At each end of a belt actuator's slotted beam, this part holds either the motor or the belt's idler. Dimensions start from the motor or idler axis. The beam is 20 x 40 mm, on edge, with its top 10 mm above the axis and its underside 30 mm below; it begins 20 to 23 mm away. The part lies against the beam's side, where M5 slot nuts slide in grooves level with the axis and 20 mm below it. The motor hangs on M3 screws on a 31 mm square, through spacers 10 mm in diameter and 29 mm long; the idler turns on one M5 screw. The belt pulls toward the beam with up to 86 N, 10 mm from the face on the beam. A carriage passes 12.5 mm above the axis, and its wheels need the beam free from 60 mm onward. At assembly, beam and part stand on one flat table. Indoor use; 1,000 a year.

One plate can serve both ends if it has the motor's four holes and the idler's hole in their middle, so there is one drawing and one cutting program. It is 3 mm 6061-T6, laser cut, tumbled and anodised black. All holes are clearance holes, 5.3 and 3.4 mm, so nothing is machined afterwards.

The plate is an L, 80 x 50 mm. A 40 mm wide head surrounds the axis. The tail ends 60 mm from the axis, and its upper edge is level with the beam's top, so the carriage passes 2.5 mm above. The lower edge is flush with the beam's underside, so both stand on the table and the axis comes out at the right height.

Four M5 holes on a 20 mm square, the first 32 mm from the axis, take the belt's pull. Its moment about mid-thickness is 86 x 11.5 = 990 N mm. Across the first two holes 29.4 mm of width remains, which gives 22 MPa, far below the alloy's yield.

The part in FreeCAD (millimetres):

```python
"""End plate."""

import math

import FreeCAD as App
import Part
from FreeCAD import Vector

RAIL_H = 40
GRID = 20  # pitch of the grooves
LOW_Z = (RAIL_H - GRID) / 2  # the two side grooves
AXIS_Z = LOW_Z + GRID  # wheels, motor and idler lie level with the upper one
PLATE_T = 3
PLATE_CORNER = 3
M5_CLEAR = 5.3
M3_CLEAR = 3.4
END_L = 80
END_HEAD = 40  # the square part that carries the motor or the idler
END_NOTCH_R = 1.5
END_SCREW_X = (32, 32 + GRID)  # from the head's middle; the tee nuts stay inside the rail with the belt tight
MOTOR_BOLTS = 31


def rounded_polygon(corners):
    points = [Vector(u, v, 0) for u, v, _ in corners]
    arcs = []
    for i, (_, _, radius) in enumerate(corners):
        p = points[i]
        back = (points[i - 1] - p).normalize()
        ahead = (points[(i + 1) % len(points)] - p).normalize()
        half = back.getAngle(ahead) / 2
        setback = radius / math.tan(half)
        middle = (back + ahead).normalize() * (radius / math.sin(half) - radius)
        arcs.append((p + back * setback, p + middle, p + ahead * setback))
    edges = []
    for i, (start, middle, end) in enumerate(arcs):
        edges.append(Part.Arc(start, middle, end).toShape())
        edges.append(Part.LineSegment(end, arcs[(i + 1) % len(arcs)][0]).toShape())
    return Part.Face(Part.Wire(edges))


def end_plate_outline():
    """About the head's middle, the tail toward +x, anticlockwise: x, y, corner radius."""
    head, tail, top = END_HEAD / 2, END_L - END_HEAD / 2, RAIL_H - AXIS_Z
    return [(-head, -AXIS_Z, PLATE_CORNER), (tail, -AXIS_Z, PLATE_CORNER), (tail, top, PLATE_CORNER),
            (head, top, END_NOTCH_R), (head, head, PLATE_CORNER), (-head, head, PLATE_CORNER)]


MOTOR_HOLES = [(i * MOTOR_BOLTS / 2, j * MOTOR_BOLTS / 2) for i in (-1, 1) for j in (-1, 1)]  # NEMA 17 face
RAIL_HOLES = [(x, y) for x in END_SCREW_X for y in (-GRID, 0)]  # V-slot 20 grid

outline = rounded_polygon(end_plate_outline())
plate = outline.extrude(Vector(0, 0, PLATE_T))
for x, y in [(0, 0)] + RAIL_HOLES:  # the idler's axle, and the screws into the rail
    plate = plate.cut(Part.makeCylinder(M5_CLEAR / 2, PLATE_T, Vector(x, y, 0)))
for x, y in MOTOR_HOLES:
    plate = plate.cut(Part.makeCylinder(M3_CLEAR / 2, PLATE_T, Vector(x, y, 0)))

result = plate
Part.show(result)
```
